- Ties a live copper bar to the two moulded cheeks of a circuit breaker pole.
- Datum: the pole's middle plane and the bar's flat face. The bar is 100 mm wide and 15 mm thick, with M6 threads through it 33.5 mm each side of the middle.
- The cheeks' inner faces are 62 mm each side. Each has a pocket 3 mm deep, moulded to suit this part's section, and an M5 screw on a line 10 mm off the bar's face that reaches 12 mm past the pocket's floor.
- Moving live arms, 56.5 to 59.5 mm out, may come to rest on this part 20 mm off the bar. Screws in the bar must stay below that level.
- The cheek screws can be touched and must stay dead.
- Load: up to 4.4 kN between bar and cheeks during a fault.
- About 105 °C. 3,000 a year.

The beam has to be strong and insulate at the same time, so I saw it from GPO-3 glass-polyester laminate and mill the holes. It is 130 mm long and fills the pockets from floor to floor, which also sets the cheeks' spacing. The arms fix the height at 20 mm; I choose 25 mm for the width.

The M6 holes are counterbored 13 mm wide and 12 mm deep. That leaves an 8 mm floor under the washers and keeps a socket head with two 1.6 mm washers 2.8 mm below the top. The counterbore is the weakest section, with a modulus of about 890 mm³. Half the load, 2.2 kN, acts 30 mm from the middle of the pocket: 66 N m, or 75 MPa, against roughly 120 MPa for the laminate at room temperature; what it keeps at 105 °C is to be tested.

Each end has an M5 thread 14 mm deep, because laminate threads need length. The cheek screw's tip stays 13 mm away from the live screw's bore, and about 9 mm of that is solid laminate.

The part in OpenSCAD (millimetres):

```openscad
// Beam, drawn about its middle: the bar's flat face lies at z = -BEAM_H / 2.
// The heads of its live screws are sunk, away from the moving arms

$fn = 96;
eps = 0.01;

M6_CLEAR = 6.6;
M6_BORE = 13;
PITCH = 0.8;  // M5
RUN_OUT = 2;
BOLT_X = 33.5;
CHEEK_X = 62;
SEAT_DEPTH = 3;
BEAM_W = 25;
BEAM_H = 20;
BEAM_FLOOR = 8;
END_THREAD = 14;
SIDES = [-1, 1];
SPAN = 2 * (CHEEK_X + SEAT_DEPTH);

// A blind metric thread with the tap drill's run-out.
module tapped(d, depth) {
    drill_depth = depth + RUN_OUT * PITCH;
    translate([0, 0, -depth])
        cylinder(d = d, h = depth + eps);
    translate([0, 0, -drill_depth])
        cylinder(d = d - PITCH, h = drill_depth + eps);
}

// A through hole for an M6 screw, with its head sunk down to the floor.
module counterbore() {
    translate([0, 0, -BEAM_H / 2 - eps])
        cylinder(d = M6_CLEAR, h = BEAM_H + 2 * eps);
    translate([0, 0, -BEAM_H / 2 + BEAM_FLOOR])
        cylinder(d = M6_BORE, h = BEAM_H - BEAM_FLOOR + eps);
}

difference() {
    cube([SPAN, BEAM_W, BEAM_H], center = true);
    for (s = SIDES) {
        translate([s * BOLT_X, 0, 0])
            counterbore();
        translate([s * SPAN / 2, 0, 0])
            rotate([0, s * 90, 0])
                tapped(5, END_THREAD);
    }
}
```
